In a breaker pole this part joins the toggle to the contact carrier, pushing it closed and pulling it open. Measured from the toggle's axle (along the pole/forward) with the contacts closed, the toggle's 2.1 mm hole is at 5.063/−2.149 mm and the driven end at 18/−2.8 mm, guided by a straight track 2.4 mm wide in which it runs 5 mm; measured across from the pole's middle plane, the toggle's face is at 4.5 mm and its hole reaches to −1 mm, the carrier's horn, which it pulls, spans −2.3 to 4.4 mm, the latch that it pushes 3.2 to 4.4 mm, the track begins at −4.55 mm, and the shell's inner walls are at ±7.7 mm. If a contact welds, the stalled motor pulls with about 310 N (2.5 N m/23.2 mm × 16/5.5), and six poles a switch make 120,000 pieces a year.

Two pivots and a guide pin can be one piece of wire: a staple of 2 mm spring steel, bent on a wire bender and oiled. The hole and the driven end lie √(12.937² + 0.651²) = 12.95 mm apart, which sets the distance between its legs.

The bridge's centre runs 6.5 mm off the middle plane. It clears the toggle's face by 1 mm and the shell wall by 0.2 mm. The short leg, 9 mm, passes right through the toggle's hole. The long one, 13.9 mm, crosses the carrier and stands 2.85 mm deep in the track, 0.3 mm off the far wall. The two walls thus keep the link in place without a clip.

The bends have a centre-line radius of 2 mm and end level with the toggle's face, so both legs are straight where they work.

Under 310 N, acting 2.1 mm or more from the bridge's centre, bending is at least 310 × 2.1/0.785 = 830 MPa. Mild steel would yield.

The model, in build123d:

```python
"""Link. A wire staple from the toggle's crank; its long leg runs in the case's track. It pushes the latch's tooth, and pulls the carrier's horn.

Drawn with X from the toggle's hole to the driven end, and Z across the pole; the bridge's centre line is at z = 0, 6.5 off the pole's middle plane.
AXLE and MAIN_PIN are given along the pole from its middle, and forward from its rail.
"""

from math import atan2, cos, degrees, dist, hypot, radians, sin
from build123d import *

AXLE = (-12, 54.5)
MAIN_PIN = (6, 41.5)
THROW = 38
CRANK_R, CRANK_ON = 5.5, -23  # 14 degrees past dead centre when closed; at OFF the link stands 0.7 off the tooth, so the latch resets
LINK_END = (0, 10.2)
LINK_D = 2
LINK_LEGS = (9, 13.9)


def polar(r, angle, centre=(0, 0)):
    return (centre[0] + r * cos(radians(angle)), centre[1] + r * sin(radians(angle)))


def turned(point, angle, centre=(0, 0)):
    """A point given about the centre, turned about it."""
    return polar(hypot(*point), degrees(atan2(point[1], point[0])) + angle, centre)


CRANK_CLOSED, CRANK_OFF = (polar(CRANK_R, CRANK_ON + a, AXLE) for a in (0, 2 * THROW))
END_CLOSED = turned(LINK_END, 0, MAIN_PIN)
LINK_L = dist(CRANK_CLOSED, END_CLOSED)


def level(z):
    return Plane.XY.offset(z)


def discs(d, spots=((0, 0),), on=Plane.XY):
    with BuildSketch(on) as sketch:
        with Locations(*spots):
            Circle(d / 2)
    return sketch.sketch


with BuildPart() as part:
    with BuildLine(Plane.XZ):
        FilletPolyline((0, -LINK_LEGS[0]), (0, 0), (LINK_L, 0), (LINK_L, -LINK_LEGS[1]), radius=LINK_D)
    sweep(discs(LINK_D, on=level(-LINK_LEGS[0])))

result = part.part
```
